A train of pallets slides along two steel rails in a lathe's stocker. Other shoes carry its weight. This one only steers, and works in pairs, 1,040 mm apart on the same rail.

Measure across from the rail's inner side and up from its top. The rail is a channel 35 wide and 40 high, open outward, with 4 mm flanges. The train's steel bar runs above it, underside at +33, from 5 to 65 across. It has M8 threads at 51 across, 44 mm apart along the rail. A chain track begins 25 mm inside the rail, and the frame's cross members lie at -40.

If one chain runs slack, the shoe takes 600 N sideways. Speed is 83 mm/s, with coolant and fine chips about and no regular greasing. 240 a year.

Acetal runs dry on steel and doesn't mind coolant, so the shoe is a plain block sawn from bar, with one slot and two holes.

It sits astride the rail with 0.6 mm of play on each side. The slot's roof stays 1 mm above the rail, so this shoe never takes weight from the others. Its cheeks reach 16 mm down the rail's sides.

On the open side only the edge of the 4 mm flange touches. Over the shoe's 80 mm length that is 320 mm², so 600 N makes 1.9 N/mm². The inner cheek is 14.4 mm thick and ends 10 mm from the chain track. The outer one is 29.4 mm, because the two M8 screws pass up through it into the bar.

The part in CadQuery (millimetres):

```python
"""Guide shoe. x counts from the stocker's middle and z from the floor: the rail's inner side is at x = 425, its top at z = 930."""

import cadquery as cq

STOCKER_Z = (778, 985)
CROSS_Z = (830, 890)
GUIDE = (35, 40, 4)
GUIDE_X = 425
SHOE_X = (442, 490)
SHOE_LENGTH = 80
SHOE_BOTTOM = 914
SHOE_SCREWS = (476, 22)
GUIDE_SHOE_X = 410
GUIDE_SHOE_PLAY = 0.6
BAR_T = 12
PALLET = (1456, 316, 10)
BAR_Z = STOCKER_Z[1] - PALLET[2] - BAR_T
CLEAR = {3: 3.4, 4: 4.5, 5: 5.5, 6: 6.6, 8: 9, 10: 11, 12: 13.5, 16: 17.5, 20: 22}

GUIDE_TOP = CROSS_Z[1] + GUIDE[1]
SHOE_HOLES = [(SHOE_SCREWS[0], y) for y in (-SHOE_SCREWS[1], SHOE_SCREWS[1])]

groove = cq.Workplane("XY", origin=(GUIDE_X - GUIDE_SHOE_PLAY, 0, SHOE_BOTTOM)).box(
    GUIDE[0] + 2 * GUIDE_SHOE_PLAY,
    SHOE_LENGTH,
    GUIDE_TOP + 1 - SHOE_BOTTOM,
    centered=(False, True, False),
)

shoe = (
    cq.Workplane("XY", origin=(GUIDE_SHOE_X, 0, SHOE_BOTTOM))
    .box(SHOE_X[1] - GUIDE_SHOE_X, SHOE_LENGTH, BAR_Z - SHOE_BOTTOM, centered=(False, True, False))
    .cut(groove)
    .faces(">Z")
    .workplane(origin=(0, 0, BAR_Z))
    .pushPoints(SHOE_HOLES)
    .hole(CLEAR[8])
)

result = shoe
```
